One of two plates that form a robot's upper arm. Shoulder axis at (0, 0), elbow at (880, 0), Y up, mm.
- Shoulder: a 44 mm bush, pressed in; outside it a sensor cover on three M5, 62 circle.
- Lifting cylinder's pin: 20, at (535, −22).
- Elbow: a 40 mm shaft. An arm outside the plate passes on its torque through M8 screws at (789, 42), (762, 55), (735, 68).
- Inside, a core between (560, −48), (812, 47), (835, 95), (785, 128) and (560, 103), with 20 mm dowels standing out 9 at (590, −10), (590, 80), (797, 84), and M6 threads at (580, −32), (806, 53), (825, 92), (783, 120), (580, 97).
- A back bar with M6 threads at (76, 41), (225, 57), (364, 73), (503, 88).

At stall: 2.4 kN m bending at the cylinder's pin, 675 N m at the elbow. Pool water; four a year.

The plate carries bending in its own plane, so depth does the work and a flat 15 mm plate of 6061-T6 is enough. It is laser-cut, then pocketed and bored on the mill, and anodised.

At the cylinder's pin it is 148 mm deep. Less the pin's hole, its section modulus is about 40,000 mm³, so the stall moment gives 2,400,000 / 40,000 = 60 MPa. The depth tapers to a 40 mm radius at the shoulder, and a 55 mm radius surrounds the elbow.

Three blind holes, 10 mm deep, take the core's dowels. These carry the arm's twist across the joint, so the core's five M6 screws only clamp. The back bar has no dowels: its four M6 screws hold it by friction. The screws' heads are sunk 3.5 mm into the outer face.

Four shallow panels, 3 mm deep, take out weight. One of them lies behind the dowel holes at (590, −10) and (590, 80) and leaves a 2 mm floor there. The dowels push sideways and end 1 mm short of it, so it bears only its share of the plate's bending. Less holes and panel, the section there has about 2,500,000 mm⁴, and the floor reaches 55 mm from its middle: even the pin's full stall moment gives 2,400,000 × 55 / 2,500,000 = 53 MPa, a fifth of the alloy's yield. The plate keeps its full thickness at the cylinder's pin. Shoulder and elbow holes have lead-ins on the inner face.

The part in CadQuery (millimetres):

```python
"""Upper arm right side."""

import math
import cadquery as cq

UPPER_ARM = 880
BARREL_R = 55
SIDE_T = 15
CYLINDER_EYE = (535, -22)
CYLINDER_PIN = 20
ROOT_R, APEX, CROOK, BELLY, ARM_WALL = 40, (785, 128), (725, 14), [(170, -48), (560, -48)], 16
CORE = [BELLY[1], (812, 47), (835, 95), APEX, (560, 103)]
CORE_DOWELS = [(590, -10), (590, 80), (797, 84)]
CORE_DOWEL_D = 20
CORE_DOWEL_SEAT = 10
BACK_SCREWS = (80, 230, 370, 510)
PANELS = [[(400, -32), (505, -32), (505, 8), (400, 8)], [(400, 18), (525, 18), (525, 83), (400, 69)],
          [(570, -27), (606, -13), (652, 97), (570, 88)], [(619, -8), (700, 22), (700, 102), (665, 98)]]
PANEL_DEPTH = 3
TORQUE_ANGLE = 155
TORQUE_SCREWS = (100, 130, 160)
SENSOR_PCD = 62
JOURNAL_R = 20
BUSH_R = 22
CLEAR = {3: 3.4, 4: 4.5, 5: 5.5, 6: 6.6, 8: 9, 10: 11, 12: 13.5, 16: 17.5, 20: 22}


def polar(r, angle, about=(0, 0)):
    return about[0] + r * math.cos(math.radians(angle)), about[1] + r * math.sin(math.radians(angle))


def swung(point, angle, about=(0, 0)):
    return polar(math.hypot(*point), heading((0, 0), point) + angle, about)


def heading(a, b):
    return math.degrees(math.atan2(b[1] - a[1], b[0] - a[0]))


def bolt_circle(d, count, first=0):
    return [polar(d / 2, first + 360 * k / count) for k in range(count)]


def tangent(point, centre, r, side):
    """Where a line from the point touches the circle."""
    return polar(r, heading(centre, point) + side * math.degrees(math.acos(r / math.dist(point, centre))), centre)


def inset(points, by):
    """The corners of an anticlockwise polygon, moved in."""
    moved = []
    for a, b, c in zip(points[-1:] + points, points, points[1:] + points):
        turn = (heading(b, c) - heading(a, b) + 180) % 360 - 180
        moved.append(polar(by / math.cos(math.radians(turn / 2)), heading(a, b) + turn / 2 + 90, b))
    return moved


SENSOR_SCREWS = bolt_circle(SENSOR_PCD, 3)
ROOT_TOP = tangent(APEX, (0, 0), ROOT_R, 1)
BACK_SLOPE = heading(ROOT_TOP, APEX)
CORE_SCREWS = inset([(x + 12 * (x == BELLY[1][0]), y + (4.5 if y < 0 else 1.3) * (x == BELLY[1][0])) for x, y in CORE], ARM_WALL / 2)
SIDE_SCREWS = CORE_SCREWS + [swung((x, ROOT_R - ARM_WALL / 2), BACK_SLOPE) for x in BACK_SCREWS]

elbow = (UPPER_ARM, 0)
side = (
    cq.Workplane("XY")
    .moveTo(*ROOT_TOP)
    .threePointArc((-ROOT_R, 0), tangent(BELLY[0], (0, 0), ROOT_R, -1))
    .lineTo(*BELLY[0])
    .lineTo(*BELLY[1])
    .lineTo(*CROOK)
    .lineTo(*tangent(CROOK, elbow, BARREL_R, 1))
    .threePointArc((UPPER_ARM + BARREL_R, 0), tangent(APEX, elbow, BARREL_R, -1))
    .lineTo(*APEX)
    .close()
    .moveTo(0, 0).circle(BUSH_R)
    .moveTo(*elbow).circle(JOURNAL_R)
    .extrude(SIDE_T)
)

# lead-ins of the bush and journal bores
side = side.faces("<Z").edges("%CIRCLE").filter(lambda e: e.radius() < ROOT_R - 1).chamfer(0.5)

for corners in PANELS:
    panel = (
        cq.Workplane("XY", origin=(0, 0, SIDE_T - PANEL_DEPTH))
        .polyline(corners).close()
        .extrude(PANEL_DEPTH)
        .edges("|Z").fillet(7)
    )
    side = side.cut(panel)

side = side.cut(
    cq.Workplane("XY").pushPoints(CORE_DOWELS).circle((CORE_DOWEL_D + 0.1) / 2).extrude(CORE_DOWEL_SEAT)
)

side = (
    side.faces(">Z").workplane(origin=(0, 0, SIDE_T))
    .pushPoints([CYLINDER_EYE]).hole(CYLINDER_PIN)
    .pushPoints(SENSOR_SCREWS).hole(5)
    .pushPoints([polar(r, TORQUE_ANGLE, elbow) for r in TORQUE_SCREWS]).hole(8)
    .pushPoints(SIDE_SCREWS).cboreHole(CLEAR[6], 11.5, 3.5)
)

result = side
```
